- One of two upright side plates of a small crane's mast. Together they carry the boom pivot and the lift cylinder's foot.
- Datum: front axle line for distances rearward, top of the floor plate for heights.
- Boom pivot, 30 mm pin: 986 back, 940 up. Cylinder foot, 30 mm pin: 815 back, 685 up. The bores of both plates must line up.
- The plate stands on the floor, its inner face 70 mm from the machine's middle.
- Ballast fills the space ahead of 744 back, up to 280 high.
- A steered shroud of 180 mm radius turns about an upright axis 1,012 back, up to 496 high.
- Loads for the pair: 6.3 kN·m of overturning in the lower mast; up to 54.6 kN at a pin.
- Outdoor site use. 80 plates a year.

Ballast in front and the turning shroud behind leave about 102 mm for the lower mast, so the plate is 94 mm wide there. Thickness has to do the rest. Two plates of 15 mm give 2 × 15 × 94² / 6 = 44,200 mm³, and 6.3 kN·m puts 143 MPa in them before any neighbouring plate helps. S355 takes that.

Above the shroud the plate widens and leans back to the boom pivot, ending in a 46 mm radius round the bore. At a pin, half of 54.6 kN bears on 15 × 30 mm, which is 61 MPa.

The outline is laser cut. The two 30 mm bores are finished after the pair is welded into a mast, because welding would pull separately bored plates out of line. Three 6.6 mm holes hold the plate while its edges are chamfered.

The model, in CadQuery:

```python
"""Mast cheek, drawn in the side view: x forward from the front axle line, y up from the ground. The floor plate's top, the brief's datum for heights, lies at y = 90."""

import math
import cadquery as cq


CLEAR = {3: 3.4, 4: 4.5, 5: 5.5, 6: 6.6, 8: 9, 10: 11, 12: 13.5, 16: 17.5, 20: 20.5}
MAIN_PIN = 30
FLOOR_Z = 80
FLOOR_T = 10
DECK = FLOOR_Z + FLOOR_T
MAST_T = 15
MAST_FRONT = -744
MAST_REAR = -838
MAST_BACK = -866
PIVOT, LIFT_FOOT = (-986, 1030), (-815, 775)
MAST_OUTLINE = [(MAST_REAR, DECK), (MAST_FRONT, DECK), (MAST_FRONT, 570, 150), (-698, 690, 150), (-684, 822, 110), (*PIVOT, -46), (MAST_BACK, 866, 30), (MAST_BACK, 650, 30), (MAST_REAR, 610, 30)]
JIG_HOLES = [(-810, 150), (-810, 400), (-810, 650)]


def outline(*nodes):
    """A closed wire, anticlockwise from a sharp corner. (x, y) is a corner, (x, y, r) a rounded corner, (x, y, -r) an arc of radius r about that point."""
    at = [cq.Vector(n[0], n[1]) for n in nodes]
    r = [n[2] if len(n) > 2 else 0 for n in nodes]
    runs = []
    for i in range(len(at)):
        j = (i + 1) % len(at)
        ri, rj, span = max(-r[i], 0), max(-r[j], 0), at[j] - at[i]
        a = math.atan2(span.y, span.x) - math.pi / 2 - math.asin((rj - ri) / span.Length)
        out = cq.Vector(math.cos(a), math.sin(a))
        runs.append([at[i] + out * ri, at[j] + out * rj])
    ways = [(b - a).normalized() for a, b in runs]
    for i in range(len(at)):
        if r[i] > 0:
            back = r[i] * math.tan(ways[i - 1].getAngle(ways[i]) / 2)
            runs[i - 1][1], runs[i][0] = at[i] - ways[i - 1] * back, at[i] + ways[i] * back
    wire = cq.Workplane("XY").moveTo(runs[0][0].x, runs[0][0].y)
    for i, (start, end) in enumerate(runs):
        if r[i]:
            wire = wire.tangentArcPoint((start.x, start.y), relative=False)
        wire = wire.lineTo(end.x, end.y)
    return wire.close()


result = (
    outline(*MAST_OUTLINE)
    .extrude(MAST_T)
    .faces(">Z")
    .workplane(origin=(0, 0, 0))
    .pushPoints([PIVOT, LIFT_FOOT])
    .hole(MAIN_PIN)
    .faces(">Z")
    .workplane(origin=(0, 0, 0))
    .pushPoints(JIG_HOLES)
    .hole(CLEAR[6])
)
```
